Design the pawing front leg of a toy spider; left and right sides are mirror images, and 200,000 are needed a year. It rocks about a level axis 9.4 mm above the floor, in a cradle with two 2.7 mm seats that open upward. The seats' inner faces stand 4.5 mm apart and their outer ends 8.4 mm. Once the leg is laid in, fixed fingers close both seats from above, 1.35 mm over the axis. A hook 3 mm wide, 5.4 mm above the axis, pulls inward from the outer side and moves 1.1 mm along the leg; the leg's own weight must bring it back. The leg leaves the body through a notch 4.9 mm wide, from 2.7 mm below the axis to 5.9 mm above. Its tip should move at least 8 mm, reach about 45 mm out and stay off the floor at 8 degrees below middle. Children lift it, press it down (up to 1.6 N at the hook) and drop the toy.

Children will bend this leg, so it is moulded in impact-grade PP. Everything lies in one upright plane, where the mould parts; one moulding then serves both sides.

The hub is 4.6 mm across and 4.2 mm wide, with 2.5 mm trunnions 8 mm long overall. An upright arm ends in a 2.4 mm ball, which the hook can meet at any angle. Because the ball only rests against the hook, a hand can lift the leg without forcing the drive. The 1.6 N acts 3.1 mm above the hub, where the arm is 2.3 mm thick: about 4 MPa.

The 1.1 mm stroke on a 5.4 mm arm rocks the leg about 11.5 degrees in all, and the tip, 44.6 mm out, moves 9 mm. That tip stands 7.6 mm above the floor at middle, so it still clears at its lowest. Four segments with flared knuckles carry shallow furrows as fur, which fade toward the parting so that they release.

The part in build123d (millimetres):

```python
"""Front leg."""

import functools
import math
import random
from build123d import *

DRAFT = 0.6
PAW_Z = 9.4
FRONT_LEG = [[(4.8, PAW_Z, 4.2), (7.6, 9.4, 5.0), (10.3, 10.3, 6.3)],
             [(10.3, 10.3, 5.1), (12.4, 12.8, 5.8), (13.9, 17.0, 6.1), (16.2, 24.5, 5.5), (18.2, 29.0, 5.9), (21.6, 31.2, 6.5)],
             [(21.6, 31.2, 5.2), (25.1, 30.8, 5.1), (28.7, 29.4, 5.1), (34.2, 26.4, 5.5), (39.2, 22.0, 6.6)],
             [(39.2, 22.0, 5.0), (42.4, 17.3, 5.1), (44.0, 12.5, 4.3), (44.6, 7.6, 3.1)]]
LEG_FURROWS, LEG_FURROW_DEEP, LEG_FURROW_LONG, RING_STEP = 16, 0.38, (5.0, 8.0), 1.6  # the fur: furrows round a leg, and the step between its sections
FURROW_FADE = 0.16  # toward the mould's parting the furrows fade at this rate, so that no ridge hooks in the steel
PAW_HUB_D = 4.6
PAW_HUB_HALF = 2.1
PAW_TRUNNION_D = 2.5
PAW_TRUNNION_HALF = 4.0
PAW_BALL_D = 2.4
PAW_BALL_Z = 14.8


def toward(start, far, degrees):
    return start + Vector(far, 0).rotate(Axis.Z, degrees)


def tan(degrees):
    return math.tan(math.radians(degrees))


def peg(root, tip, d, draft=DRAFT):
    """A boss, or the pin that cores a hole: d across at its tip."""
    way = Vector(tip) - Vector(root)
    plane = Plane(root, z_dir=way)
    return Solid.make_cone(d / 2 + way.length * tan(draft), d / 2, way.length, plane) if draft else Solid.make_cylinder(d / 2, way.length, plane)


def post(x, y, root, tip, d, draft=DRAFT):
    return peg((x, y, root), (x, y, tip), d, draft)


def furrowed_ring(radius, depth, run, lanes):
    """A leg's section at run along it. Ridges and furrows take turns; each furrow comes and goes at its own pace, and fades near the mould's parting."""
    points = []
    for k, (pace, phase) in enumerate(lanes):
        turn, swell = 360 * k / len(lanes), math.sin(pace * run + phase)
        deep = depth * min(1, FURROW_FADE * radius * abs(tan(turn)) / LEG_FURROW_DEEP)
        points.append(toward(Vector(), radius + deep * (0.2 + 0.15 * swell if k % 2 == 0 else -0.35 - 0.55 * swell), turn))
    return Wire.make_polygon(points)


def tube(rows, square_to, noses, furrow_depth=0.0):
    """A round limb through rows of (x, z, thickness). Its end faces stand square to the path or to the ways given, and are rounded by noses."""
    path, dice = Edge.make_spline(rows), random.Random(rows[0][0])
    lanes = [(math.tau / dice.uniform(*LEG_FURROW_LONG), dice.uniform(0, math.tau)) for _ in range(2 * LEG_FURROWS)]
    first, last = noses[0], path.length - noses[1]
    count, turns = round((last - first) / RING_STEP), [math.radians(degrees) for degrees in (25, 55, 90)]
    stations = ([(first * (1 - math.sin(t)), first * (1 - math.cos(t))) for t in turns[::-1] if first] + [(first + (last - first) * k / count, 0) for k in range(count + 1)]
                + [(last + noses[1] * math.sin(t), noses[1] * (1 - math.cos(t))) for t in turns])
    rings = []
    for run, narrower in stations:
        (x, z, thick), (dx, dz, _) = path @ (run / path.length), path % (run / path.length)
        way = Vector(dx, 0, dz).normalized()
        for end, near in zip(square_to, (1 - run / 9, 1 - (path.length - run) / 9)):
            if end is not None and near > 0:
                way += (end - way) * near ** 2
        radius, depth = thick / 2 - narrower, furrow_depth * max(0, min(1, (run - first) / 2, (last - run - 1) / 2))
        ring = furrowed_ring(radius, depth, run, lanes) if furrow_depth else Wire.make_circle(radius)
        rings.append(Plane((x, 0, z), x_dir=way.cross(Vector(0, 1, 0)), z_dir=way) * ring)
    return Solid.make_loft(rings)


def segments(leg):
    """A leg's segments. Each ends in a flared knuckle, from whose face the next one grows."""
    heading = lambda p, q: Vector(q[0] - p[0], 0, q[1] - p[1]).normalized()
    faces = [Vector(1, 0, 0), *((heading(*a[-2:]) + heading(*b[:2])).normalized() for a, b in zip(leg, leg[1:])), None]
    noses = [(a[-1][2] - b[0][2]) / 2 - 0.12 for a, b in zip(leg, leg[1:])] + [0.42 * leg[-1][-1][2]]
    return [tube(rows, faces[k:k + 2], (0.0 if k else 0.4, noses[k]), LEG_FURROW_DEEP) for k, rows in enumerate(leg)]


def leg_on(root, rows):
    with BuildPart() as leg:
        add(root)
        add(segments(rows))
    return leg.part


@functools.cache
def make_front_leg():
    with BuildPart() as root:  # neck, hub, level trunnions and the arm that the hook pulls
        with Locations(Pos(0, 0, PAW_Z) * Rot(90, 0, 0)):
            Cylinder(PAW_HUB_D / 2, 2 * PAW_HUB_HALF)
            Cylinder(PAW_TRUNNION_D / 2, 2 * PAW_TRUNNION_HALF)
        rings = root.edges().filter_by(GeomType.CIRCLE).group_by(Axis.Y)
        chamfer(rings[0] + rings[-1], 0.3)
        add(peg((-PAW_HUB_D / 2 - 0.05, 0, PAW_Z), (FRONT_LEG[0][0][0] + 0.4, 0, PAW_Z), 2 * PAW_HUB_HALF - 0.2, 0))
        add(post(0, 0, PAW_Z + 1, PAW_BALL_Z, PAW_BALL_D - 0.5, 4))
        with Locations((0, 0, PAW_BALL_Z)):
            Sphere(PAW_BALL_D / 2, rotation=(0, 0, 90))
    return leg_on(root.part, FRONT_LEG)


result = make_front_leg()
```
